- Holds a clear plastic hopper upright on a filling machine and passes its liquid down; leak-free, washable.
- Datum: the lower sealing face, heights upward.
- Below: a 2 inch ISO 2852 gasket; flange 64 × 2.85 at the edge with a 20° back, bore 47.5 at the face, bead circle 56.5.
- Around: a clamp ring bears on the flange's back; its bore is 57.
- Hopper: spigot from height 5.1 to 22.1, tapering from 41.8 at the top to 41.4. Above it the cone opens at 42° from the axis, and is 50.8 across at height 27.1.
- Hopper's retaining groove: 39.2 diameter, 5 wide, at height 16.6. The hopper must not lift out by accident, but must come out by hand.
- Load: 25 N of hopper and liquid.
- 400 a year, in water-based solutions.

The ISO flange, its bead groove and the 50.8 mm tube are given, so the work is inside. I turn the part from 316, since it is wetted, then drill and tap one side hole.

The bore is 42 mm, which clears the spigot by 0.1 mm a side at its root. It flares to 47.5 mm over the lowest 4 mm to meet the gasket. At the top, a conical mouth matches the hopper's cone and carries the 25 N, so the spigot only seals and centres. The ferrule ends at 26.6 mm.

A groove at height 9.1, 45.5 mm in diameter and 3.3 mm wide, takes a 41 × 2.5 O-ring. Against the spigot it is squeezed about 20%, and 2.65 mm of wall remains behind it.

An M4 thread at height 16.6 takes a hand screw whose tip stands in the hopper's groove. The 4.4 mm wall gives it six turns.

The part in build123d (millimetres):

```python
"""Ferrule. The hopper's cone rests in its mouth, and the hopper's spigot seals in its bore.
The finished part has its lower sealing face at z = 0. The constants that end in _Z, and the heights from cone_z and taper_z,
count from the bench under the machine, 320.9 below that face."""

from math import radians, tan
from build123d import *

X, Y, Z = Vector(1, 0, 0), Vector(0, 1, 0), Vector(0, 0, 1)
UNDER = (Align.CENTER, Align.CENTER, Align.MAX)
NECK_BORE = 42
SEAT_Z = 319.5
FERRULE_D, FERRULE_FLANGE_D, FERRULE_EDGE, FERRULE_TAPER = 50.8, 64, 2.85, 20
FACE_BORE, FLARE_H, BEAD_CIRCLE, BEAD_W, BEAD_DEPTH = 47.5, 4, 56.5, 3, 1.6
GASKET_T = 1.7
GASKET_SQUEEZE = 0.3
FERRULE_Z, FERRULE_TOP_Z = SEAT_Z + GASKET_T - GASKET_SQUEEZE, 347.5
HOPPER_SEAL_Z = 330
HOPPER_GROOVE = (45.5, 3.3)
WING_Z = 337.5
HOPPER_D = 138
HOPPER_DRAFT = 0.6
CONE_Z, SHOULDER_Z, BRIM_Z = 348, 395, 537
SHOULDER_R = HOPPER_D / 2 - (BRIM_Z - SHOULDER_Z) * tan(radians(HOPPER_DRAFT))
CONE_SLOPE = (SHOULDER_R - FERRULE_D / 2) / (SHOULDER_Z - CONE_Z)


def at(point, way=Z, across=None):
    """A place whose z points along way."""
    way = Vector(way)
    return Location(Plane(Vector(point), x_dir=across or (Y if abs(way.X) > 0.9 else X), z_dir=way))


def outline(points, plane=Plane.XZ):
    """A closed sketch; on the plane XZ its points are (radius, height), for a revolve."""
    with BuildSketch(plane) as sketch:
        with BuildLine():
            Polyline(*points, close=True)
        make_face()
    return sketch.sketch


def holes(places, d, depth):
    """Flat-bottomed holes that run from each place against its z."""
    with Locations(*places):
        Cylinder(d / 2, depth, align=UNDER, mode=Mode.SUBTRACT)


def cone_z(radius):
    """The height at which the hopper's cone has this radius."""
    return CONE_Z + (radius - FERRULE_D / 2) / CONE_SLOPE


def taper_z(radius):
    """The height of the ferrule flange's back at this radius."""
    return FERRULE_Z + FERRULE_EDGE + (FERRULE_FLANGE_D / 2 - radius) * tan(radians(FERRULE_TAPER))


def groove(size, z, open_d, flare=0):
    """A groove, (bottom diameter, width), with its middle at z; each flank leans outward by flare."""
    bottom, width = size
    revolve(outline([(bottom / 2, z - width / 2), (open_d / 2, z - width / 2 - flare), (open_d / 2, z + width / 2 + flare), (bottom / 2, z + width / 2)]),
            Axis.Z, mode=Mode.SUBTRACT)


def bead(z, way, mode):
    """The gasket's bead, or its groove, on the face at z; way is 1 if it points up."""
    with BuildSketch(Plane.XZ) as section:
        with Locations((BEAD_CIRCLE / 2, z)):
            SlotOverall(2 * BEAD_DEPTH, BEAD_W, rotation=90)
            Rectangle(BEAD_W, BEAD_DEPTH, align=(Align.CENTER, Align.MIN if way > 0 else Align.MAX), mode=Mode.INTERSECT)
    revolve(section.sketch, Axis.Z, mode=mode)


tube, flange, bore = FERRULE_D / 2, FERRULE_FLANGE_D / 2, NECK_BORE / 2
mouth = tube + (FERRULE_TOP_Z - CONE_Z) * CONE_SLOPE
section = [(bore, FERRULE_Z + FLARE_H), (FACE_BORE / 2, FERRULE_Z), (flange, FERRULE_Z), (flange, taper_z(flange)), (tube, taper_z(tube)),
           (tube, FERRULE_TOP_Z), (mouth, FERRULE_TOP_Z), (bore, cone_z(bore))]
with BuildPart() as ferrule:
    revolve(outline([(r, z - FERRULE_Z) for r, z in section]), Axis.Z)
    bead(0, 1, Mode.SUBTRACT)
    groove(HOPPER_GROOVE, HOPPER_SEAL_Z - FERRULE_Z, NECK_BORE)
    holes([at((tube, 0, WING_Z - FERRULE_Z), X)], 4, tube)

result = ferrule.part
```
